A post beside a press brake's ram carries a laser head, and is set up or down to suit the punch. This part guides the post and holds it on an arm from the ram.

Datum: the middle of the arm's front face, on the post's axis; x across, y backward, z up.

- The arm's face is at y = 0, z = ±37.5, and ends at x = 38.
- The post, 55 mm wide, has its back at y = −15.
- A T-shaped nut bar, 120 mm long, takes the post's two M8 screws. Its body is 20 wide and 7.5 thick, its tenon 13.9 wide; 14 thick in all. Its corners are square.
- The bar's middle travels from z = −128 to +67, and so passes in front of the arm's face.
- Post and head weigh about 3 kg and shake with the ram.
- The raised head reaches up to z = −349; stay above it.
- Two per machine, the same on both sides: 80 a year.

Post and arm face stand 15 mm apart, so I fill that space with a 15 mm flat bar, 80 mm wide and 520 mm long. It backs the post over most of its length and stops 4 mm short of the raised head.

A recess 8 mm deep in the back hides the nut bar, which can then pass in front of the arm. In front of it a 14 mm slot guides the tenon. The 7 mm lips between are what the screws squeeze.

The recess is 315 mm long: the bar's 120 plus 195 of travel, so its ends are the stops. A cutter leaves 5 mm corners. I make the recess 32 mm wide, so that the square 20 mm bar seats between them, and run the slot 5 mm further at each end for the tenon.

Both cuts are milled from the back in S235, before the arm is welded over them.

The model, in OpenSCAD:

```openscad
// Guard rail. The post's slider runs in the recess in its back.

$fn = 96;
eps = 0.01;

GUARD_Z = 1540;
GUARD_RAIL = [80, 15];
GUARD_RAIL_Z = [1195, 1715];
GUARD_POST_SCREWS = [1517, 1607];
GUARD_SET = [-150, 45];  // for punches 90 to 280 high
GUARD_SLOT_W = 14;
GUARD_RECESS = [32, 8];
GUARD_CORNER = 5;
SLIDER = [20, 14, 120];
SLIDER_Z = (GUARD_POST_SCREWS[0] + GUARD_POST_SCREWS[1]) / 2;
RECESS_Z = [
    SLIDER_Z - GUARD_Z - SLIDER[2] / 2 + GUARD_SET[0],
    SLIDER_Z - GUARD_Z + SLIDER[2] / 2 + GUARD_SET[1]
];
GUARD_SLOT_Z = [RECESS_Z[0] - GUARD_CORNER, RECESS_Z[1] + GUARD_CORNER];

// A rectangle of width w about zero, from v[0] to v[1], with corners of radius r.
module oblong(w, v, r) {
    offset(r = r)
        translate([-w / 2 + r, v[0] + r])
            square([w - 2 * r, v[1] - v[0] - 2 * r]);
}

// Extrudes an outline (x, z) along Y, from y[0] to y[1].
module prism(y) {
    translate([0, y[1], 0])
        rotate([90, 0, 0])
            linear_extrude(height = y[1] - y[0])
                children();
}

difference() {
    translate([-GUARD_RAIL[0] / 2, -GUARD_RAIL[1], GUARD_RAIL_Z[0] - GUARD_Z])
        cube([GUARD_RAIL[0], GUARD_RAIL[1], GUARD_RAIL_Z[1] - GUARD_RAIL_Z[0]]);

    prism([-GUARD_RECESS[1], eps])
        oblong(GUARD_RECESS[0], RECESS_Z, GUARD_CORNER);

    prism([-GUARD_RAIL[1] - eps, eps])
        oblong(GUARD_SLOT_W, GUARD_SLOT_Z, GUARD_CORNER);
}
```
